Wheel body for a four-wheel indoor rover; 2,400 a year. Heights run outward from its inner face, in mm.
- Permanently joined to an aluminium bush: knurled spigot 12 diameter from -3 to 20.5, with an 18 diameter collar below it.
- Carries a rubber tyre 40 wide on a seat of about 100 diameter. Technicians change the tyre by hand without glue, yet it must neither creep round nor walk off sideways.
- Drive torque up to 0.9 N m; bumps of 40 N; 11 N sideways at the floor, 55 from the axis, when the rover turns.
- A screwdriver with a 6 mm shank must pass through the wheel to a screw 25.5 from the axis.

2,400 a year pays for an injection mould, and ABS is tough enough for knocks. The rim is moulded straight over the bush, so the knurl locks the two together.

Eight spokes join the hub to a barrel with a 3 mm wall. At 25.5 mm from the axis they leave 11.5 mm between them, enough for the screwdriver. Each is a flat bar 8 mm wide and 2.7 mm thick. Peak torque bends it to at most 900/8 / (2.7 x 8²/6) = 3.9 MPa. A blade outside and a rib inside stiffen it against side load.

Eight beads, 1.5 mm high and 2.6 mm wide, run round the middle of the seat. Their sides hold the tyre sideways. The gaps between them, 8° each, give ends that carry the drive.

The mould parts at 19.2 mm, within the beads, so the line hides under the tyre. Barrel, hub and spokes have 1° of draft from there.

The part in FreeCAD (millimetres):

```python
"""Rim."""

import math

import FreeCAD as App
import Part
from FreeCAD import Vector

WHEEL_W = 40
RIM_D = 100
RIM_WALL = 3
DRAFT = 1  # on barrel, hub and spokes
WEB_LOW = 16.5
WEB_HIGH = 19.2  # the mould parts here
RING_D = 77
SPOKES = 8
SPOKE_W = 8
BLADE_T = 2.4
BLADE_TIP = 34
RIB_TIP = 5.5
RIB_ROOT = 14
ROOT_R = 1.5  # at the roots of ring, hub and blades
HUB_D = 18
HUB_OUT = 3  # stands out of the inner face
DOME_D = 25
DOME_TOP = 23.4
BORE_D = 6.1  # hole through the dome, over the bush's end
BEAD_H = 1.5  # square beads round the middle of the seat lock the tyre sideways and carry the drive
BEAD_W = 2.6
BEAD_ANGLE = 37  # length of each; there is one over each spoke
BEAD_CHAMFER = 0.3
SPIGOT_D = 12
SPIGOT_L = 23.5
BUSH_CHAMFER = 0.5
BUSH_FILLET = 0.4  # the turning tool's nose
SLOPE = math.tan(math.radians(DRAFT))
ORIGIN, AXIS = Vector(0, 0, 0), Vector(0, 0, 1)


def polygon(points):
    """A flat face from its corners."""
    return Part.Face(Part.makePolygon([*points, points[0]]))


def symmetric(half):
    """An outline from the points of its right half."""
    return [*half, *[(-u, v) for u, v in reversed(half)]]


def tyre_seat(under=0):
    """The rim's outside, or the tyre's bore under it, from the inner face to the outer one: drafted both ways from the beads."""
    edge, low = RIM_D / 2 - under, (WHEEL_W - BEAD_W) / 2
    return [(edge, 0), (edge + low * SLOPE, low), (edge + low * SLOPE, WHEEL_W - low), (edge, WHEEL_W)]


def bead(under=0, play=(0, 0)):
    """One bead of the rim, or its pocket in the tyre, about +x."""
    crest, angle = tyre_seat(under)[1][0], BEAD_ANGLE + play[1]
    top, half = crest + BEAD_H, (BEAD_W + play[0]) / 2
    section = [(crest - BEAD_H, -half), (top - BEAD_CHAMFER, -half), (top, -half + BEAD_CHAMFER),
               (top, half - BEAD_CHAMFER), (top - BEAD_CHAMFER, half), (crest - BEAD_H, half)]
    ridge = polygon([Vector(x, 0, WHEEL_W / 2 + z) for x, z in section]).revolve(ORIGIN, AXIS, angle)
    return ridge.rotated(ORIGIN, AXIS, -angle / 2)


def spoke():
    """A flat bar with a tall blade outside and a low rib inside, along x."""
    root, tip = HUB_D / 2 - 1, RIM_D / 2 - RIM_WALL / 2
    section = symmetric([(BLADE_T / 2 - WEB_LOW * SLOPE, 0), (BLADE_T / 2, WEB_LOW), (SPOKE_W / 2 - 0.1, WEB_LOW), (SPOKE_W / 2, WEB_HIGH),
                         (BLADE_T / 2, WEB_HIGH), (BLADE_T / 2 - (WHEEL_W - WEB_HIGH) * SLOPE, WHEEL_W)])
    arm = polygon([Vector(root - 1, y, z) for y, z in section]).extrude(Vector(tip, 0, 0))
    arm = arm.makeFillet(ROOT_R, [e for e in arm.Edges if abs(abs(e.CenterOfMass.y) - BLADE_T / 2) < 0.01])
    side = [(root, RIB_ROOT), (tip, RIB_TIP), (tip, BLADE_TIP + 0.6), (DOME_D / 2 - 1, WEB_HIGH + 0.5), (root, WEB_HIGH + 0.5)]
    return arm.common(polygon([Vector(x, -SPOKE_W, z) for x, z in side]).extrude(Vector(0, 2 * SPOKE_W, 0)))


inside, floor = RIM_D / 2 - RIM_WALL, SPIGOT_L - HUB_OUT
hub_root = HUB_D / 2 + (WEB_LOW + HUB_OUT) * SLOPE

outline = [*tyre_seat(), (inside, WHEEL_W), (inside - (WHEEL_W - WEB_HIGH) * SLOPE, WEB_HIGH), (RING_D / 2, WEB_HIGH),
           (RING_D / 2 + 0.1, WEB_LOW), (inside - WEB_LOW * SLOPE, WEB_LOW), (inside, 0)]
barrel = polygon([Vector(x, 0, z) for x, z in outline]).revolve(ORIGIN, AXIS, 360)
barrel = barrel.makeFillet(ROOT_R, [e for e in barrel.Edges if e.isClosed() and RING_D / 2 + 1 < e.Curve.Radius < inside - 0.1])

outline = [(BORE_D / 2 + 0.05, DOME_TOP), (BORE_D / 2, floor), (SPIGOT_D / 2 - BUSH_CHAMFER, floor), (SPIGOT_D / 2, floor - BUSH_CHAMFER), (SPIGOT_D / 2, -HUB_OUT),
           (HUB_D / 2, -HUB_OUT), (hub_root, WEB_LOW + 0.5), (DOME_D / 2 - 0.1, WEB_LOW + 0.5), (DOME_D / 2, WEB_HIGH)]
points = [Vector(x, 0, z) for x, z in outline]
dome_r = 0.8 * DOME_D
chord = points[0] - points[-1]
sagitta = dome_r - math.sqrt(dome_r**2 - (chord.Length / 2) ** 2)
crown = (points[0] + points[-1]) * 0.5 + Vector(chord.z, 0, -chord.x).normalize() * sagitta
dome = Part.Arc(points[-1], crown, points[0]).toShape()
hub = Part.Face(Part.Wire([*Part.makePolygon(points).Edges, dome])).revolve(ORIGIN, AXIS, 360)
hub = hub.makeFillet(ROOT_R, [e for e in hub.Edges if e.isClosed() and abs(e.Curve.Radius - hub_root) < 0.01])
hub = hub.makeFillet(BUSH_FILLET, [e for e in hub.Edges if e.isClosed() and abs(e.Curve.Radius - SPIGOT_D / 2) < 0.01 and e.CenterOfMass.z < 0])

around = [shape.rotated(ORIGIN, AXIS, i * 360 / SPOKES) for shape in (spoke(), bead()) for i in range(SPOKES)]
rim = barrel.multiFuse([hub, *around]).removeSplitter()

result = rim
Part.show(result)
```
